Eight of these bars tie the two end frames of a tray rack together, some under its deck and some lower down, where the lifting vehicle pushes up; that makes 1,200 a year. The frames are built of bars 40 mm wide and stand 820 mm apart. Corner brackets join each end with M8 screws 20 mm from the frame, on the sides or underneath depending on the place, and the deck is held by M6 screws at the middle and 300 mm to either side. In the worst place a bar takes 1.23 kN upward at two points, each 165 mm from an end.

The brackets meet the bars on different faces, so I want a slot on all four sides and no drilling. A 40 × 40 mm extruded profile with 8 mm slots gives that. Each bar is then only sawn square to 820 mm, and one length serves all eight places.

The worst load bends the bar with 1.23 × 165 = 203 N m. The section has about 5,100 mm³ of resistance, so the stress is 40 MPa, well within 6063-T6. Taken as resting freely on its ends, the bar bows a little over 2 mm, which the trays can bear.

The slots are 8.2 mm wide with lips 4.5 mm thick, for the nuts to pull against. Hollow corners and a 10.2 mm core hole keep the weight to about 1.8 kg a metre.

CAD program (build123d, mm):

```python
"""Side rail."""

import functools
from build123d import *

RACK_W = 1100
RACK_D = 900
RACK_TOP = 680
RAIL_PITCH = 110
LEG_Z = 108
FOOT_THREAD = 32
PROFILE, SLOT, SLOT_LIP, SLOT_DEEP, CORE_D = 40, 8.2, 4.5, 12.2, 10.2
STRINGER_X = 210
BEARER_AT = 245  # from the rack's middle to the bearers, the bars that the vehicle pushes up on
HIGH = (Align.CENTER, Align.CENTER, Align.MAX)
CUT = Mode.SUBTRACT
FLIP = Rot(180, 0, 0)


def corners(w, h):
    return [(s * w / 2, t * h / 2) for s in (1, -1) for t in (1, -1)]


def drilled(d, depth, *places):
    """Holes down the -z of each place."""
    with Locations(*[p * Pos(0, 0, 1) for p in places]):
        Cylinder(d / 2, depth + 1, align=HIGH, mode=CUT)


INNER_W, INNER_D = RACK_W - 2 * PROFILE, RACK_D - 2 * PROFILE
MEMBERS = {"Leg": RACK_TOP - PROFILE - LEG_Z, "Top rail": RACK_W, "Lower rail": INNER_W, "Side rail": INNER_D, "Spacer": RAIL_PITCH - PROFILE,
           "Outer cross rail": INNER_W / 2 - STRINGER_X - PROFILE / 2, "Middle cross rail": 2 * STRINGER_X - PROFILE,
           "Bearer": 2 * BEARER_AT + PROFILE, "Side bearer": 2 * BEARER_AT - PROFILE}


@functools.cache
def profile_section():
    r = PROFILE / 2
    slot = [(r + 1, SLOT / 2), (r - SLOT_LIP, SLOT / 2), (r - SLOT_LIP, 10), (r - 7.5, 10), (r - SLOT_DEEP, 5.3)]
    with BuildSketch() as section:
        RectangleRounded(PROFILE, PROFILE, 1.5)
        with PolarLocations(0, 4):
            Polygon(*slot, *[(x, -y) for x, y in slot[::-1]], align=None, mode=CUT)
        with Locations(*corners(30, 30)):
            Rectangle(6.5, 6.5, mode=CUT)
        Circle(CORE_D / 2, mode=CUT)
    return section.sketch


name = "Side rail"

with BuildPart() as bar:
    extrude(profile_section(), amount=MEMBERS[name])
    if name == "Leg":
        drilled(12, FOOT_THREAD, FLIP)  # M12 for the foot

result = bar.part
```
